Between a robot's tilting leg and its flat gripper plate we need a joint that spreads the load. The gripper comes off for repair, and the leg must never shift on this piece.

Datum: the centre of the gripper plate's bolt circle, six M8 threads on 180 mm, the first at 30°. The plate is 12 mm aluminium, 345 × 281, and its top must meet a flat face.

The leg stands on the other side. Its sole is 138 × 22, centred 3 mm off the datum in y. Along its middle are M10 threads at x = −42, 0 and 42, and two pressed 8 mm dowels at x = ±60 that stand out 12 mm. Their spacing scatters by ±0.05.

Through this joint go a 35 kg pane and up to 610 N m about the vertical. Make 20 a year, light, for a dry indoor hall.

The bolt circle asks for a round plate, so I turn a disc of 6061-T6, 210 mm across and 14 thick, then drill it. Outside the M8 heads on the 180 circle that leaves 8.5 mm of metal.

Six M8 at about 16 kN each, with friction of 0.2, hold 6 × 16 × 0.2 × 90 = 1,700 N m, well over the 610.

Three M10 go up into the leg. They are countersunk from below, so the underside stays flat on the gripper plate. About 8 mm remains under the cones.

Two exact holes could bind on dowels whose spacing scatters. One dowel therefore enters a round 8 mm hole and the other an 8 × 10 slot that points at the first. It takes ±1 mm of spacing, while its flanks still stop rotation, because the torque acts across the slot.

The price is a thin wall: 1.8 mm between the slot's end and the nearest countersink. It lies along the slot, where the torque does not push.

CAD program (OpenSCAD, mm):

```openscad
// Tilt foot.

$fn = 96;
eps = 0.01;

LEAD = 1; // lead-in chamfer
CLEAR_M8 = 9;
CLEAR_M10 = 11;
SUNK_HEAD = 22.4; // ISO 10642 M10
HAND_RV_SEAT = 46; // RV-25N size
CARRIER_RECESS = 2;
EAR_IN = 52;
EAR_SCREWS = [-42, 0, 42];
DOWELS = [-60, 60];
DOWEL = 8;
DOWEL_SLOT = 10;
LEG_T = 22;
FOOT_D = 210;
FOOT_T = 14;
FOOT_PCD = 180;

LEG_FACE = EAR_IN - HAND_RV_SEAT + CARRIER_RECESS;
LEG_Y = LEG_T / 2 - LEG_FACE;

// A disc with both rims chamfered.
module disc(d, h, lead) {
    rotate_extrude($fn = 360)
        polygon([
            [0, 0],
            [d / 2 - lead, 0],
            [d / 2, lead],
            [d / 2, h - lead],
            [d / 2 - lead, h],
            [0, h]
        ]);
}

module hole(d, depth) {
    translate([0, 0, -eps])
        cylinder(h = depth + 2 * eps, d = d);
}

// A screw hole with its head sunk in the underside.
module countersunk(through) {
    hole(CLEAR_M10, through);
    translate([0, 0, -eps])
        cylinder(h = SUNK_HEAD / 2 + eps, r1 = SUNK_HEAD / 2 + eps, r2 = 0);
}

module slot(length, width, depth) {
    hull()
        for (x = [-1, 1] * (length - width) / 2)
            translate([x, 0, 0])
                hole(width, depth);
}

difference() {
    disc(FOOT_D, FOOT_T, LEAD);

    for (k = [0:5])
        rotate([0, 0, 30 + 60 * k])
            translate([FOOT_PCD / 2, 0, 0])
                hole(CLEAR_M8, FOOT_T);

    for (x = EAR_SCREWS)
        translate([x, LEG_Y, 0])
            countersunk(FOOT_T);

    translate([DOWELS[0], LEG_Y, 0])
        hole(DOWEL, FOOT_T);

    // The slot lies on the line through both dowels.
    translate([DOWELS[1], LEG_Y, 0])
        slot(DOWEL_SLOT, DOWEL, FOOT_T);
}
```
